Two rollers keep a loaded hoist carriage upright on its mast, a 50 mm square steel tube with 6 mm outside corner radii. Each roller turns on two 6203 bearings (17 × 40 × 12 mm) on an axle 50 mm from the mast's axis, between carriage walls 61 mm apart. The load reaches 4.2 kN at a travel of only 20 mm/s, with site dust and rain on the track; 300 a year are needed.

The axle's distance gives the diameter: 50 − 25 = 25 mm radius, so 50 mm. That leaves 5 mm of wall round a 40 mm bearing, enough for steel but thin for plastic under this load.

The tube's flat is 50 − 2 × 6 = 38 mm wide. A 40 mm roller uses all of it, and leaves 10.5 mm to each carriage wall for spacers. On that line, contact pressure is 0.418 × √(4,200 × 210,000 / (38 × 25)) = 400 MPa, which C45 and the mast's steel can both bear at this speed.

It is turned from bar. Each end has a seat 12 mm deep, bored 0.02 mm under the bearing's 40 mm for a light press. Between the seats the bore is 35 mm, so a 2.5 mm shoulder stops each outer ring and the inner rings stay free. With a bearing at each end, a load off the middle can't rock the roller. The rims have 0.5 mm chamfers.

CAD program (FreeCAD, mm):

```python
"""Roller."""

import FreeCAD as App
import Part
from FreeCAD import Vector

Z = Vector(0, 0, 1)
SIDES = (-1, 1)  # the roller's two ends, along z
LEAD = 0.5  # lead-in chamfer
PRESS_FIT = 0.02  # taken off a seat for a bearing's outer ring
BEARING = (17, 40, 12, 24.4)  # 6203
SHOULDER_BORE = 35
ROLLER_D, ROLLER_W = 50, 40

roller = Part.makeCylinder(ROLLER_D / 2, ROLLER_W, Z * (-ROLLER_W / 2))
roller = roller.cut(Part.makeCylinder(SHOULDER_BORE / 2, ROLLER_W + 2, Z * (-ROLLER_W / 2 - 1)))
for s in SIDES:
    seat = Part.makeCylinder((BEARING[1] - PRESS_FIT) / 2, BEARING[2], Z * (s * ROLLER_W / 2), Z * -s)
    roller = roller.cut(seat)
end_edges = [e for e in roller.Edges if abs(abs(e.CenterOfMass.z) - ROLLER_W / 2) < 1e-4]
roller = roller.makeChamfer(LEAD, end_edges)

result = roller
Part.show(result)
```
